- Role: ties a drone's motor to the boom round it and keeps the ring round the rotor concentric.
- Datum: the rotor's axis, x outward along the boom, z up from the motor's mounting face; mm.
- Motor below: four M4 threads on a 50 circle, at 45° to x. Three leads in 9.8 grommets leave at (0, ±23) and (−23, 0).
- Posts in the boom's roof press down round the same four screws.
- The ring has a seat of 99.2 bore at this height.
- Two carbon rods, 4 × 4, come from the inboard side and fall outward at 6.4°. They end at x −33, 18 either side of the middle, with their undersides 2.4 above the motor's face. Each hands over about 170 N.
- A speed controller, 76 × 22 × 14, must pass through from below once the motor is out.
- Damp air flows past.
- Needed: 360 a year.

All the neighbours meet near one plane, so this is a flat disc, 99 mm across, cut by laser from 2 mm 6061-T6. It slips into the ring's seat with 0.1 mm all round for adhesive. The four screws clamp it between motor and posts.

The rods arrive at 6.4°, and a flat plate would touch them only at their ends. Two tabs, 11 mm wide, are therefore bent up by that angle, in one stroke on an inner radius of 6 mm. Each rod then lies on its tab for about 13 mm. Over 4 mm of width that is some 53 mm², so 170 N shears the bond by 3.2 MPa. Slits of 2 mm free the tabs' outer edges.

In damp air, carbon corrodes aluminium that it touches, and the plate's shape alone doesn't keep the two apart. The plate is therefore anodised once it is bent, since bending would crack the coat, and a thin glass scrim is laid in the 0.15 mm bond, to hold each rod off its tab.

A slot 24 mm wide, open at the inboard rim and reaching to x 39, lets the controller through and clears one lead. Two windows clear the other leads.

The model, in FreeCAD:

```python
"""Motor plate. Bulkhead of the pod: bonded into the rim's throat, and clamped between the motor and the roof's posts. Two tabs are bent up under the keel stringers"""

import math
import FreeCAD as App
import Part
from FreeCAD import Vector

ROTOR_R, ROTOR_Z, ROTOR_TILT = 745, 656, 3
STRINGER_BOND = 0.15  # with a thin glass scrim in it, which holds the carbon off the plate; the plate is anodised once it is bent
KEEL_R = 390
KEEL_Z = 727.6
KEEL_LEAN = 3.4
BASE_TOP = 52
MOTOR_PCD = 50
MOTOR_PLATE_D = 99
MOTOR_PLATE_T = 2
PLATE_SLOT_W, PLATE_SLOT_X, PLATE_WINDOW = 24, 39, [(7, 17, 3), (23, 36, 3), (0, 45, 30)]  # half outline
PLATE_HOLE_D, PLATE_HOLE = 10, (32, 21)
PLATE_TAB_W, PLATE_TAB_ANGLE, PLATE_BEND_R, PLATE_BEND_K, PLATE_RELIEF = 11, KEEL_LEAN + ROTOR_TILT, 6, 0.43, 2  # for the keel stringers

Y, Z = Vector(0, 1, 0), Vector(0, 0, 1)


def sin(a):
    return math.sin(math.radians(a))


def cos(a):
    return math.cos(math.radians(a))


def tan(a):
    return math.tan(math.radians(a))


MOTOR = App.Placement(Vector(ROTOR_R, 0, ROTOR_Z), App.Rotation(Y, -ROTOR_TILT))
KEEL = MOTOR.inverse() * App.Placement(Vector(KEEL_R, 0, KEEL_Z), App.Rotation(Y, KEEL_LEAN))


def at(place, x=0, y=0, z=0):
    """Where a point of that frame lies."""
    return place.multVec(Vector(x, y, z))


def polar(r, a):
    return (r * cos(a), r * sin(a))


def mirrored(half):
    """The whole outline from its half at +x."""
    return half + [(-p[0], *p[1:]) for p in half[::-1] if p[0]]


def outline(corners):
    """A face through corners (x, y) or (x, y, radius)."""
    points, ends, arcs = [Vector(c[0], c[1], 0) for c in corners], [], []
    for k, (p, c) in enumerate(zip(points, corners)):
        r = c[2] if len(c) > 2 else 0
        a, b = (points[k - 1] - p).normalize(), (points[(k + 1) % len(points)] - p).normalize()
        half = a.getAngle(b) / 2
        start, end = p + a * (r / math.tan(half)), p + b * (r / math.tan(half))
        ends.append((start, end))
        if r:
            middle = p + (a + b).normalize() * (r * (1 / math.sin(half) - 1))
            arcs.append(Part.Arc(start, middle, end).toShape())
        else:
            arcs.append(None)
    edges = []
    for k, arc in enumerate(arcs):
        edges.append(Part.LineSegment(ends[k - 1][1], ends[k][0]).toShape())
        if arc:
            edges.append(arc)
    return Part.Face(Part.Wire(edges))


def motor_screws():
    return [polar(MOTOR_PCD / 2, a) for a in (45, 135, 225, 315)]


def plate_slot():
    """The speed controller goes in and out through the motor plate."""
    return outline([(-MOTOR_PLATE_D, -PLATE_SLOT_W / 2), (PLATE_SLOT_X, -PLATE_SLOT_W / 2, 3), (PLATE_SLOT_X, PLATE_SLOT_W / 2, 3), (-MOTOR_PLATE_D, PLATE_SLOT_W / 2)])


def plate_bend():
    """Where the tabs' bend begins, so that they lie a bond line under the keel stringers, and its length in the flat."""
    start = at(KEEL, z=-STRINGER_BOND)
    meets = start.x + (start.z - BASE_TOP - MOTOR_PLATE_T) / tan(PLATE_TAB_ANGLE)
    return meets + PLATE_BEND_R * tan(PLATE_TAB_ANGLE / 2), math.radians(PLATE_TAB_ANGLE) * (PLATE_BEND_R + PLATE_BEND_K * MOTOR_PLATE_T)


def plate_slit(y):
    """A slit from beyond the rim to its round end, just past the bend."""
    r = PLATE_RELIEF / 2
    x = plate_bend()[0] + PLATE_RELIEF - r
    a, b = Vector(x, y - r, 0), Vector(x, y + r, 0)
    c, d = Vector(-MOTOR_PLATE_D, y + r, 0), Vector(-MOTOR_PLATE_D, y - r, 0)
    return Part.Face(Part.Wire([
        Part.Arc(a, Vector(x + r, y, 0), b).toShape(),
        Part.LineSegment(b, c).toShape(),
        Part.LineSegment(c, d).toShape(),
        Part.LineSegment(d, a).toShape(),
    ]))


def plate_flat():
    """The motor plate's blank; two slits free the tabs beside its slot."""
    # the rim's seam is turned into the slot
    disc = Part.makeCylinder(MOTOR_PLATE_D / 2, MOTOR_PLATE_T).rotated(Vector(0, 0, 0), Z, 180)
    window = outline(mirrored(PLATE_WINDOW))
    faces = [plate_slot(), window, window.rotated(Vector(0, 0, 0), Z, 180)]
    faces += [plate_slit(s * (PLATE_SLOT_W / 2 + PLATE_TAB_W + PLATE_RELIEF / 2)) for s in (1, -1)]
    cuts = [face.extrude(Z * MOTOR_PLATE_T) for face in faces]
    cuts += [Part.makeCylinder(2.15, MOTOR_PLATE_T, Vector(x, y, 0)) for x, y in motor_screws()]
    cuts += [Part.makeCylinder(PLATE_HOLE_D / 2, MOTOR_PLATE_T, Vector(PLATE_HOLE[0], s * PLATE_HOLE[1], 0)) for s in (1, -1)]
    return disc.cut(cuts)


flat, (root, allowance) = plate_flat(), plate_bend()
hinge, half = Vector(root, 0, MOTOR_PLATE_T + PLATE_BEND_R), PLATE_SLOT_W / 2 + PLATE_TAB_W + PLATE_RELIEF / 2
beyond = Part.makeBox(root + MOTOR_PLATE_D, 2 * half, MOTOR_PLATE_T, Vector(-MOTOR_PLATE_D, -half, 0))
tabs = [tab.rotated(hinge, Y, PLATE_TAB_ANGLE) for tab in flat.translated(Vector(allowance, 0, 0)).common(beyond).Solids]

bends = []
for s in (1, -1):
    y0 = s * (PLATE_SLOT_W + PLATE_TAB_W) / 2 - PLATE_TAB_W / 2
    y1 = y0 + PLATE_TAB_W
    section = Part.Face(Part.makePolygon([
        Vector(root, y0, 0),
        Vector(root, y0, MOTOR_PLATE_T),
        Vector(root, y1, MOTOR_PLATE_T),
        Vector(root, y1, 0),
        Vector(root, y0, 0),
    ]))
    bends.append(section.revolve(hinge, Y, PLATE_TAB_ANGLE))

plate = flat.cut(beyond).fuse(bends + tabs).removeSplitter()

result = plate
Part.show(result)
```
